A carer finds this handle beside a wheelchair's motor and pushes it sideways with up to 60 N to release the brake, sometimes with wet hands. It sits on the end of a steel strip 3 mm thick and 12 mm wide; from the strip's tip, barbs on both narrow edges start at 8 mm and stand 0.6 mm proud at 12 mm, and the motor's side runs parallel to the strip, 18 mm from its middle. It has to go on last, by hand and without tools, and must not pull off in use; the customer takes 10,000 a year.

The strip's edges are hard on fingers and its barbs need something that gives, so the grip is a soft TPE moulding that is pushed on.

Its slot is 2.7 by 11.7 mm, 0.3 mm under the strip each way, and 30 mm deep, so it reaches well past the barbs. They press into the soft wall and resist a pull. The slot itself is plain, which lets one slide form it.

Outside, the grip is 34.5 mm long, 17.5 mm wide and 12.5 mm thick: enough for two fingers, with nearly 12 mm left to the motor. A solid 4.5 mm nose covers the strip's tip and is rounded off in steps.

Four grooves, 0.9 mm deep and 4.5 mm apart, run round it for wet hands. Toward the mouth the section thins to 6.3 mm, with 1.8 mm of wall over the strip. The mould parts through the middle, where the section is widest.

The part in CadQuery (millimetres):

```python
"""Grip. z runs from the nose to the mouth, x across the lever's thickness."""

import cadquery as cq

LEVER_T = 3
LEVER_W = 12
LEVER_TIP = 114
GRIP_Z, GRIP_L, GRIP_W, GRIP_T, GRIP_GROOVES, GRIP_TIGHT = 109.5, 34.5, 17.5, 12.5, (8, 12.5, 17, 21.5), 0.3

rows = [(0, 6, 6), (0.9, 3.4, 3.4), (2.8, 1.3, 1.3), (5.5, 0.2, 0.2)]  # z, and how much thinner and narrower than the full section
for z in GRIP_GROOVES:
    rows += [(z - 1.1, 0, 0), (z, 1.8, 1.8), (z + 1.1, 0, 0)]
rows += [(25.5, 0.3, 0.2), (30.5, 6, 1.6), (GRIP_L, 6.2, 1.8)]

sections = [
    cq.Sketch()
    .rect(GRIP_T - thinner, GRIP_W - narrower)
    .vertices()
    .fillet(1.2)
    .reset()
    .moved(cq.Location((0, 0, z)))
    for z, thinner, narrower in rows
]
grip = cq.Workplane("XY").placeSketch(*sections).loft(ruled=True)

lever = cq.Workplane("XY", origin=(0, 0, LEVER_TIP - GRIP_Z)).box(
    LEVER_T - GRIP_TIGHT, LEVER_W - GRIP_TIGHT, GRIP_L, centered=(True, True, False)
)

result = grip.cut(lever)
```
